- Holds two heating cords in a bowl shape, apart from an earthed wire screen that the flask rests on.
- Datum: the flask's centre. The screen's back is a sphere of radius 112.6 mm.
- Cords: 3 mm thick, live coil inside 0.7 mm of braid, centres on a sphere of radius 115.1 mm. From the bottom, turns lie every 2.5° from 18.5° to 51°, at 54° and 56.5°, and every 2.5° from 59.5° to 82°. They double back on both sides of a lane, along which each cord's tail runs to within 2.5° of 58°. Sewn on behind.
- Soft wool lies behind, its top 4 mm above the datum, in a cover of 134 mm inside radius. A flat ring, 125 to 133.5 mm in radius, clamps the edge from above.
- Cords reach 450 °C under a flask and near 600 °C without one; a limiter by the lower turns opens by 500 °C. Its bulb, 3 mm thick and 70 mm long, is sewn on at 52.5°, between two turns.
- Must give under a 60 N flask. 1,500 a year.

It has to be soft, insulating and good for 500 °C, and a needle must pass through it. Knitted glass cloth, good for about 550 °C, does all four. Upper turns behind dry glass could pass that unseen by the limiter, which needs a test.

The cloth is 1 mm thick. With the braid it keeps the coil 1.7 mm from the screen. I stretch it over a grooved dome, so that each turn of cord gets its own rib, 1 mm high. The ribs show where to sew and hold the turns at their pitch. Their crests touch the screen, so heat crosses only braid, cloth and mesh.

Between 51° and 54° the ribs stand slightly wider, as the cords do, to let in the limiter's bulb. The bulb and the cords' bends and tails have no ribs of their own; there the soft cloth and wool have to give 1 mm. At the top the cloth rolls outward over the wool and runs flat to a radius of 134 mm. That gives the ring an edge to clamp, and nothing has to be glued.

The model, in CadQuery:

```python
"""Carrier. Knitted glass cloth. Each rib is a turn of cord, sewn in; cloth and braid keep the coil 1.7 from the earthed screen. The flask's centre is at z = 186."""

from math import acos, cos, degrees, radians, sin, sqrt
import cadquery as cq

BOWL_R = 112
BOWL_Z = 186
MESH_T = 0.6
CLOTH_T = 1
RIB_H = 1
BED_BLEND = 4
CORD_D = 3
TURN_STEP, ZONE_SPLIT, ZONE_GAP = 2.5, 58, 3  # degrees from the bottom
BULB_TURNS, BULB_GAP = 2, 3  # the limiter's bulb fills a gap two turns down the lower zone
LOWER_ZONE, UPPER_ZONE = (-1, 16), (1, 10)  # side of the split, turns
COVER_R = 134


def on_bowl(r, angle):
    """Radius and height on a sphere about the flask's centre, angle from the bottom."""
    return r * sin(radians(angle)), BOWL_Z - r * cos(radians(angle))


BED_R = BOWL_R + MESH_T + RIB_H + CLOTH_T
BED_TOP, CORD_R = BOWL_Z + BED_BLEND, BED_R - RIB_H + CORD_D / 2
BULB_LEVEL = ZONE_SPLIT - (ZONE_GAP + BULB_GAP) / 2 - (BULB_TURNS - 1) * TURN_STEP


def turns(zone):
    """The angle from the bottom of each turn of an element, away from the split; those below the bulb make room for it."""
    side, count = zone
    even = [ZONE_SPLIT + side * (ZONE_GAP / 2 + k * TURN_STEP) for k in range(count)]
    return [angle - (BULB_GAP - TURN_STEP) * (angle < BULB_LEVEL) for angle in even]


def bowl_line(rise):
    """Ribbed bowl of the bed, grown by rise toward the flask: ends and middles of its arcs, from the bottom up."""
    r, cord_r = BED_R - rise, CORD_D / 2 + rise
    half = degrees(acos((r**2 + CORD_R**2 - cord_r**2) / (2 * r * CORD_R)))  # half the angle a rib takes up
    points, last = [on_bowl(r, 0)], 0
    for angle in sorted(turns(LOWER_ZONE) + turns(UPPER_ZONE)):
        points += [
            on_bowl(r, (last + angle - half) / 2),
            on_bowl(r, angle - half),
            on_bowl(CORD_R - cord_r, angle),
            on_bowl(r, angle + half),
        ]
        last = angle + half
    return points + [on_bowl(r, (last + 90) / 2), on_bowl(r, 90)]


def blend_line(rise):
    """Rounded lip of the bed, grown by rise: start, middle and end of its arc, from the bowl outward."""
    blend = BED_BLEND + rise - 0.1
    x, z = BED_R - rise + blend, BED_TOP + rise - blend
    return [(x - blend, z), (x - blend / sqrt(2), z + blend / sqrt(2)), (x, z + blend)]


def draw_arcs(path, points):
    """Go straight to the first point, then on through the arcs."""
    path = path.lineTo(*points[0])
    for middle, end in zip(points[1::2], points[2::2]):
        path = path.threePointArc(middle, end)
    return path


# in along the underside, out along the flask side
section = cq.Workplane("XZ").moveTo(COVER_R, BED_TOP)
for line in (blend_line(0)[::-1], bowl_line(0)[::-1], bowl_line(CLOTH_T), blend_line(CLOTH_T)):
    section = draw_arcs(section, line)

carrier = section.lineTo(COVER_R, BED_TOP + CLOTH_T).close().revolve(360, (0, 0, 0), (0, 1, 0))

result = carrier
```
